This is the post of a height-adjustable table lamp, and the arm's slider rides directly on it. The slider has a 12.2 mm bore and is 18.8 mm high. Its centre must reach at least 385 mm above the table, and the post's foot sits in a collar at 61.5 mm. Threaded lamp tubes, M10 x 1, screw into both ends, 11 mm deep at the foot and 11.5 mm at the top. The slider's clamp presses with 375 N through a 3 mm soft tip, and the arm's overhang adds a bending moment of 0.9 N m. Make it for 20,000 lamps a year, with an aged-brass look that survives sliding.

A 12 x 1.5 mild steel tube suits both the slider and the threads. It has 0.2 mm of play in the 12.2 mm bore, and its own 9 mm bore is the core size for M10 x 1. The ends can be tapped as they are, and 1 mm of wall remains outside the thread.

Sawn and faced, it is 341 mm long. From the collar at 61.5 mm it reaches 402.5 mm, so a slider just under its top has its centre at 393 mm. Each end is tapped 15 mm deep, which leaves run-out beyond the nipples.

Stiffness is ample: 0.9 N m over a section modulus of 116 mm³ is about 8 MPa, and the top leans by roughly 0.1 degree. Chamfers of 0.3 mm take the sharp edge off both ends. The tube is brushed before it is plated brass.

The part in OpenSCAD (millimetres):

```openscad
// Upright. Z = 0 is its foot, 61.5 mm above the table.

$fn = 96;

THREAD_D = 10;
UPRIGHT_D = 12;
UPRIGHT_L = 341;
UPRIGHT_WALL = 1.5;
UPRIGHT_TAP = 15;
UPRIGHT_EDGE = 0.3;

eps = 0.01;

module upright() {
    difference() {
        hull() {
            cylinder(d = UPRIGHT_D - 2 * UPRIGHT_EDGE, h = UPRIGHT_L);
            translate([0, 0, UPRIGHT_EDGE])
                cylinder(d = UPRIGHT_D, h = UPRIGHT_L - 2 * UPRIGHT_EDGE);
        }
        translate([0, 0, -eps])
            cylinder(d = UPRIGHT_D - 2 * UPRIGHT_WALL, h = UPRIGHT_L + 2 * eps);
        translate([0, 0, UPRIGHT_L - UPRIGHT_TAP])
            cylinder(d = THREAD_D, h = UPRIGHT_TAP + eps);
        translate([0, 0, -eps])
            cylinder(d = THREAD_D, h = UPRIGHT_TAP + eps);
    }
}

upright();
```
